Inside a robotic mower's dry tub, the cutter head swings on two links whose front pins need a mount. Take the tub's seat as height zero, and measure aft from the pins. The 6 mm pins lie across the mower at heights 28 and 58 mm, and the links are 87.2 mm wide outside. A blow on the cutter puts 730 N on the lower pin and 560 N the other way on the upper one, fore and aft. The seat has holes for 4.2 mm screws at -11 and +31 mm, 34 mm to each side, and two 3.8 mm pegs at +5 mm, 14 mm to each side. An upright tube, 11 mm across, stands on the centre line at +28.5 mm, with a cam's post behind it at +51 mm. The cam, 49 mm across and starting 13 mm above the seat, is already on its post when the mount is lowered. An 11 mm coil spring stands at +15 mm, 30 mm to the left. The mount goes in 3 mm too far right, then slides left. Make 30,000 a year.

The forces lie fore and aft, so two upright cheeks take them in their own plane, and a floor joins them. This is a U of 2 mm galvanised sheet, made in a progressive die. At the lower pin each cheek bears 365 / (6 × 2) = 30 MPa.

The cheeks are 88 mm apart inside, which leaves the links 0.4 mm a side. Their rear edges slope forward above the floor, as the upper pin needs less length than the screws. With the screws 42 mm apart, the blow lifts a pair by (560 × 58 − 730 × 28) / 42 = 290 N, or 145 N a screw.

The floor is notched 50 mm wide from behind, round the tube, and wide enough to pass the cam on its way down. Two slots, 3 mm longer than they are wide, let the bracket slide left over the pegs, whose ends then locate it. A pressed-up dimple, 2 mm high, centres the spring without another part.

The part in build123d (millimetres):

```python
"""Link bracket. The seat lies at z = 110 and the pins at x = -285; +x points aft, and -y to the left."""

from math import atan2, copysign, cos, radians, tan
from build123d import *

RIB_DRAFT = 0.6
BIG_CLEAR_R = 2.3
SIDES = (-1, 1)
DISC_X = -160
LINK = 125
LINK_Z = (138, 168)
PIN_R = 3
PIVOT_X = DISC_X - LINK
LIFT_SPRING = (15, -30)
BRACKET_Z, BRACKET_Y, BRACKET_THICK, BRACKET_X, BRACKET_NOTCH = 110, 44, 2, (-303, -248), (-263, 25)
CHEEK_TOP, CHEEK_BACK, CHEEK_KNEE, EMBOSS, HEAD_SHIFT = LINK_Z[1] + 10, -273, 122, (4, 2), 3  # HEAD_SHIFT: the bracket goes in so far to the right, and then slides left over the seat's pegs
BRACKET_SCREWS, BRACKET_PEGS = [(x, s * 34) for x in (-296, -254) for s in SIDES], [(-280, s * 14) for s in SIDES]
LIFT_SEAT = (PIVOT_X + LIFT_SPRING[0], LIFT_SPRING[1], BRACKET_Z + BRACKET_THICK)
SIDE_VIEW, END_VIEW = Plane.XZ, Plane.YZ
CUT, KEEP = Mode.SUBTRACT, Mode.INTERSECT


def outline(corners, inset=0.0, z=0.0):
    """A closed wire through the corners, moved inward by inset; its radii stay concentric."""
    spots = [(Vector(c[0], c[1], z), c[2] if len(c) > 2 else 0) for c in corners]
    if sum(a.cross(b).Z for (a, _), (b, _) in zip(spots, spots[1:] + spots[:1])) < 0:
        spots.reverse()
    bends = []
    for (a, _), (b, radius), (c, _) in zip(spots[-1:] + spots[:-1], spots, spots[1:] + spots[:1]):
        u, v = (b - a).normalized(), (c - b).normalized()
        turn = atan2(u.cross(v).Z, u.dot(v))
        b = b + Vector(-u.Y - v.Y, u.X + v.X) * (inset / (1 + u.dot(v)))
        r = max(radius - copysign(1, turn) * inset, 0.4) if radius else 0
        run = r * abs(tan(turn / 2))
        bends.append((b - u * run, b + (v - u).normalized() * (r / cos(turn / 2) - r) if r else None, b + v * run))
    edges = []
    for (start, middle, end), (onward, _, _) in zip(bends, bends[1:] + bends[:1]):
        edges += [Edge.make_three_point_arc(start, middle, end)] if middle is not None else []
        edges.append(Edge.make_line(end, onward))
    return Wire(edges)


def oblong(u, v, long, wide, radius=0):
    return [(u + a * long / 2, v + b * wide / 2, radius) for a, b in ((-1, -1), (1, -1), (1, 1), (-1, 1))]


def prism(corners, z0, z1, inset=0.0, draft=0.0, datum=None, plane=Plane.XY):
    """An outline extruded from z0 to z1 of the plane. It has its size at datum (z0), and narrows toward +z by draft."""
    lean = lambda z: inset + (z - (z0 if datum is None else datum)) * tan(radians(draft))
    if not draft:
        return Solid.extrude(Face(outline(corners, inset, z0)), (0, 0, z1 - z0)).transform_shape(plane.reverse_transform)
    return Solid.make_loft([outline(corners, lean(z), z) for z in (z0, z1)], ruled=True).transform_shape(plane.reverse_transform)


def post(x, y, tip, root, radius, draft=RIB_DRAFT, plane=Plane.XY):
    """A round boss or core pin: it has its radius at the tip, and grows toward the root."""
    way = plane.z_dir * copysign(1, root - tip)
    seat, long = Plane(plane.from_local_coords((x, y, tip)), z_dir=way), abs(root - tip)
    return Solid.make_cone(radius, radius + long * tan(radians(draft)), long, seat) if draft else Solid.make_cylinder(radius, long, seat)


def bore(x, y, z0, z1, radius, plane=Plane.XY):
    return post(x, y, z0, z1, radius, 0, plane)


def cheek_outline():
    front, back = BRACKET_X
    return [(front, BRACKET_Z - 1), (back, BRACKET_Z - 1), (back, CHEEK_KNEE, 5), (CHEEK_BACK, CHEEK_TOP, 5), (front, CHEEK_TOP, 5)]


(front, back), (notch_x, notch_y), (flat, high) = BRACKET_X, BRACKET_NOTCH, EMBOSS
outer, floor = BRACKET_Y + BRACKET_THICK, BRACKET_Z + BRACKET_THICK
with BuildPart() as bracket:
    add(prism([(-outer, CHEEK_TOP + 1), (-outer, BRACKET_Z, 4), (outer, BRACKET_Z, 4), (outer, CHEEK_TOP + 1)], front, back, plane=END_VIEW))
    add(prism([(-BRACKET_Y, CHEEK_TOP + 2), (-BRACKET_Y, floor, 2), (BRACKET_Y, floor, 2), (BRACKET_Y, CHEEK_TOP + 2)], front - 1, back + 1, plane=END_VIEW), mode=CUT)
    add(prism(cheek_outline(), -60, 60, plane=SIDE_VIEW), mode=KEEP)
    add(prism(oblong(notch_x + 20, 0, 40, 2 * notch_y, 3), BRACKET_Z - 1, floor + 1), mode=CUT)  # round the tube, and past the cam
    add(post(*LIFT_SEAT[:2], floor + high, floor, flat / 2, 45))  # it centres the lift spring
    add(post(*LIFT_SEAT[:2], BRACKET_Z + high, BRACKET_Z, flat / 2, 45), mode=CUT)
    add([bore(PIVOT_X, z, -60, 60, PIN_R + 0.1, SIDE_VIEW) for z in LINK_Z], mode=CUT)
    with BuildSketch(Plane.XY.offset(floor)):
        with Locations(*BRACKET_SCREWS):
            Circle(BIG_CLEAR_R)
        with Locations(*[(x, y - HEAD_SHIFT / 2) for x, y in BRACKET_PEGS]):
            SlotCenterToCenter(HEAD_SHIFT, 4.2, 90)
    extrude(amount=-BRACKET_THICK, mode=CUT)

result = bracket.part
```
